Two battery packs of 6.7 kg stand one behind the other in a drone's sheet-metal cradle, and this piece lies on the cradle's floor to keep their feet from swinging and to stop them if a hard landing flattens their padding. From the middle of the floor the packs' centres are 72.5 mm forward and back; each pack is 170 mm wide and 139 mm long, with corners of 12 mm radius and 3 mm chamfers below, and rests 4 mm above the floor on two foam strips, 12 x 90 mm, that lie lengthwise on the floor 50 mm either side. Braking pushes each foot with about 33 N, the floor has 3.4 mm holes 80 mm either side of the middle for 2.9 x 9.5 mm tapping screws from below, rain gets in, and 10,000 are needed a year. The floor is 2 mm thick and 281 mm long, and a groove 8 mm wide and 4 mm deep runs along its middle, open at both ends.

The foam must reach the metal floor, so the seat is a frame and not a full plate: 170 x 291 mm and 2.5 mm thick, with a window of 130 x 121 mm under each pack. A pack then hangs 1.5 mm above the frame, and a hard landing closes that gap. The frame bridges the floor's groove, so rain drains from the windows beneath it.

Three cross ribs, one between the packs and one beyond each, hold the feet. They rise 7 mm, because the first 4.5 mm are lost to the gap and the pack's chamfer. Their 6 degree taper guides a pack down and leaves 1.2 to 1.4 mm of play where they touch. Even the thin end ribs, 2.6 mm at the foot, see under 2 MPa from 33 N. They stand just past the floor's ends, which the frame overhangs by 5 mm, so the push also tips the frame's ends: 33 N at 9.5 mm above the floor makes 314 N mm, and the two side strips, 20 x 2.5 mm, take that at under 8 MPa.

The screw bosses are 7 mm across, wider than the 6 mm between the packs, so they stand at the sides where the rounded corners make room. Injection moulding in PA6-GF30 forms it all in one straight pull.

The model, in CadQuery:

```python
"""Battery seat. Lies on the cradle's floor; three tapered ribs keep the packs' feet from swinging."""

import cadquery as cq

DRAFT = 1
BATTERY = (170, 139, 300)
BATTERY_Y = (54, 199)
SEAT_T = 2.5
SEAT_SCREW = 80


def rect(w, h, r):
    return cq.Sketch().rect(w, h).vertices().fillet(r)


w, pitch, screws = BATTERY[0], BATTERY_Y[1] - BATTERY_Y[0], ((SEAT_SCREW, 0), (-SEAT_SCREW, 0))
top = cq.Workplane("XY", origin=(0, 0, SEAT_T))

p = cq.Workplane("XY").placeSketch(rect(w, 2 * pitch + 1, 8)).extrude(SEAT_T, taper=3)
p = p.cut(
    top.pushPoints([(0, s * pitch / 2) for s in (1, -1)])
    .placeSketch(rect(w - 40, pitch - 24, 10))
    .extrude(-SEAT_T, taper=3)
)
for k in (-1, 0, 1):
    p = p.union(top.center(0, k * (pitch - 1)).rect(w - 40, 4.6 - 2 * abs(k)).extrude(7, taper=6))
p = p.union(top.pushPoints(screws).circle(7 / 2).extrude(7, taper=DRAFT))
p = p.cut(cq.Workplane("XY").pushPoints(screws).circle(2.3 / 2).extrude(10))

result = p
```
